The outermost piece at each end of a linear carriage has two jobs: it backs a 1 mm rubber wiper, and it is the face that meets the end stops.

Height is from the rail's underside, width from its centreline. Four M3 screws pull the piece onto plastic bosses at ±21 wide, 32.5 high and ±14 wide, 22 high. An M3 grease nipple goes through at 17 wide, 40.5 high. The 15 mm ball screw turns at height 32 and must not be touched. Nor may the rail, whose walls are 61 mm apart up to 23.5 high and 63 above that, and whose floor rises to 13 mm at the walls. The wiper behind it needs backing from 14.5 to 45 high, close to the walls.

At one end a urethane ring, 19 to 26.4 mm across, pushes round the screw; at the other, where a plug sunk below the plate takes the nipple's place, a 7.5 mm stud pushes over the nipple's position. Either may reach 2,082 N. Keep it under 1 mm thick. We need 800 a year.

Rubber needs a stiff backing and the stops need a face that won't dent, so the plate is steel. DC01 sheet of 0.76 mm stays within the 1 mm allowed. It is laser-cut, deburred and blackened, with no press tool.

The outline is 59 mm wide and runs from 14.5 to 45 mm high. That leaves 1 mm to each wall low down and 2 mm higher up, close enough to keep the wiper's edge from folding back. The corners are cut by 0.5 mm.

The screw's hole is 16 mm, 0.5 mm clear all round, and still well inside the ring stop's 19 mm bore, so the ring lands on solid plate. The four screw holes and the nipple's hole are all 3.2 mm. The stud is wider than that hole and bears round its edge. With only the soft wiper behind it there, the sheet would carry about 4π × 280 × 0.76² / 4 = 508 N in bending round such a spot, even at a yield of 280 MPa, not 2,082 N, and the stud would dent it. The designer of the plastic cap behind is therefore asked for an 8 mm boss round the nipple's thread, level with the four screw bosses; the push on it is then 49 MPa, which acetal bears. The wiper's designer is asked for an opening 8.2 mm wide to let the boss through. It runs out at the wiper's top edge, as only 0.4 mm of rubber would be left above it.

The ring, too, would have only soft parts close behind the plate. Half its push, 1,041 N, acts at least 7 mm inside the screw bosses and so would bend the sheet with some 7,300 N mm. Folding along the bosses and beside the screw's hole, the sheet takes only about 280 × 0.76² / 4 × (30.5 + 14.5) = 1,820 N mm, so it would bow into the wiper. The cap's designer is therefore also asked for four raised arcs round the screw, one in each quarter, 60° long and 22.5 to 24.5 mm across, level with the screw bosses, and the wiper's designer for slots that clear them by 0.1 mm all round. They have 49 mm² in all, and the push on them is 42 MPa, which acetal bears too. The plate is solid over the arcs and needs no further hole for them or the boss, but it bears the stops' push only with both behind it.

The model, in OpenSCAD:

```openscad
// Wiper plate. Backs the wiper, clamps the plastic cap behind it by its bosses and takes the blow of the stops.
//
// The plate lies flat: x is the width from the rail's centreline, y the height above its underside, z the thickness.

$fn = 96;

AXIS_Z = 32; // the screw, above the rail's base
EDGE = 0.5;
FLANK_W = 59;
BELLY_Z = 14.5;
DECK_Z = 45;
BACKING_T = 0.76;
CAP_UPPER = [21, 32.5];
CAP_LOWER = [14, 22];
SLEEVE_BORE = 3.2;
BACKING_BORE = 16;
NIPPLE_AT = [17, 40.5];

function both_sides(points) = [for (p = points, side = [1, -1]) [side * p[0], p[1]]];

CAP_HOLES = both_sides([CAP_UPPER, CAP_LOWER]);

module cap_outline() {
    x = FLANK_W / 2;
    polygon([
        [-x + EDGE, BELLY_Z],
        [x - EDGE, BELLY_Z],
        [x, BELLY_Z + EDGE],
        [x, DECK_Z - EDGE],
        [x - EDGE, DECK_Z],
        [-x + EDGE, DECK_Z],
        [-x, DECK_Z - EDGE],
        [-x, BELLY_Z + EDGE],
    ]);
}

module plate() {
    linear_extrude(BACKING_T)
        difference() {
            cap_outline();
            translate([0, AXIS_Z])
                circle(d = BACKING_BORE);
            for (at = concat(CAP_HOLES, [NIPPLE_AT]))
                translate(at)
                    circle(d = SLEEVE_BORE);
        }
}

plate();
```
